Each levelling rod on the arm ends in an eye that pivots beside a boss. Design the pin that joins them. It should come out from the eye's side, so a fitter can take one rod off alone. There are four to a robot, 1,200 a year.

Datum is the boss face. Behind it is a 15 mm H7 bore, 15 mm deep, then a 9 mm hole out to the back. In front is a 7 mm spacer, then two ball bearings, 15 x 32 x 9, ending at 25 mm. Their inner rings are 20.4 mm outside and must be clamped hard to the boss. A circlip in the eye's 32 mm bore lies from 25 to 26.3 mm, open to about 28 mm inside. The eye's face is at 28 mm. In a crash the rod pulls 5 kN sideways, midway between the bearings.

Clamping from behind leaves the front free, so the pin has a head and is drawn in by an M8 screw through the boss. Shank and head are one turned piece, 44 mm long.

The shank is 14.98 mm across and sits 14 mm deep in the boss. A 20 mm collar under the head bears on the inner ring only and passes inside the circlip. Beyond it the head widens to 31 mm, which leaves half a millimetre round it in the eye's mouth and keeps dirt off the bearings.

The weakest section is at the boss face, where the M8 thread hollows the shank. There 5 kN x 16 mm = 80 Nm gives about 260 MPa, so I use tempered 42CrMo4.

The pin would spin as the screw is tightened, so the head has an 8 mm hexagon socket, 6 mm deep. A drilled hole 2 mm deeper takes the broach's chips.

The part in CadQuery (millimetres):

```python
"""Rod pin."""

import math

import cadquery as cq

PITCH = {3: 0.5, 4: 0.7, 5: 0.8, 6: 1, 8: 1.25, 10: 1.5, 12: 1.75}  # ISO 261 coarse
TAP_DRILL = {3: 2.5, 4: 3.3, 5: 4.2, 6: 5, 8: 6.8, 10: 8.5, 12: 10.2}
LEAD = 0.5
SLIP = 0.02

BALL_BORE = 15
BALL_D = 32
BALL_WIDTH = 9
PIN_SEAT_LENGTH, PIN_COLLAR, PIN_SPACER = 14, 20, 7
PIN_HEAD_D, PIN_NECK, PIN_HEAD, PIN_SOCKET = BALL_D - 1, 2, 5, (8, 6)  # socket: across flats, depth


def turned(profile):
    """Revolves a profile of (diameter, z) about the z axis."""
    return (
        cq.Workplane("XZ")
        .polyline([(d / 2, z) for d, z in profile])
        .close()
        .revolve(360, (0, 0, 0), (0, 1, 0))
    )


def bar(d, z0, z1, edge=LEAD, bore=0):
    """Profile of a plain round with chamfered ends."""
    return [(bore, z0), (d - 2 * edge, z0), (d, z0 + edge), (d, z1 - edge), (d - 2 * edge, z1), (bore, z1)]


PIN_JOURNAL, PIN_END = BALL_BORE - SLIP, PIN_SPACER + 2 * BALL_WIDTH
PIN_TOP = PIN_END + PIN_HEAD
PIN_PROFILE = [*bar(PIN_JOURNAL, -PIN_SEAT_LENGTH, 0)[:3], (PIN_JOURNAL, PIN_END), (PIN_COLLAR, PIN_END), (PIN_COLLAR, PIN_END + PIN_NECK),
               *bar(PIN_HEAD_D, PIN_END + PIN_NECK, PIN_TOP)[1:]]
PIN_THREAD = (8, 15)  # diameter, depth
PIN_PILOT = (PIN_SOCKET[0] + 0.2, PIN_SOCKET[1] + 2)  # with room for the broach's chips


def tapped_hole(d, depth, z):
    """Cutter for a tapped hole that goes up from z, with its tap drill."""
    core, end = TAP_DRILL[d], z + depth + 2.5 * PITCH[d]
    return turned([(0, z), (d, z), (d, z + depth), (core, z + depth), (core, end), (0, end + 0.3 * core)])


def drilled_hole(d, depth, z):
    """Cutter for a drilled hole that goes down from z."""
    return turned([(0, z), (d, z), (d, z - depth), (0, z - depth - 0.3 * d)])


def make_rod_pin():
    """One piece with its head, which an M8 screw from behind draws against the inner rings, the spacer and the boss. A key holds it."""
    return (
        turned(PIN_PROFILE)
        .cut(tapped_hole(*PIN_THREAD, -PIN_SEAT_LENGTH))
        .cut(drilled_hole(*PIN_PILOT, PIN_TOP))
        .cut(hexagon(PIN_SOCKET[0], PIN_TOP, -PIN_SOCKET[1]))
    )


def hexagon(across, z, height):
    return (
        cq.Workplane("XY", origin=(0, 0, z))
        .polygon(6, across / math.cos(math.pi / 6))
        .extrude(height)
    )


result = make_rod_pin()
```
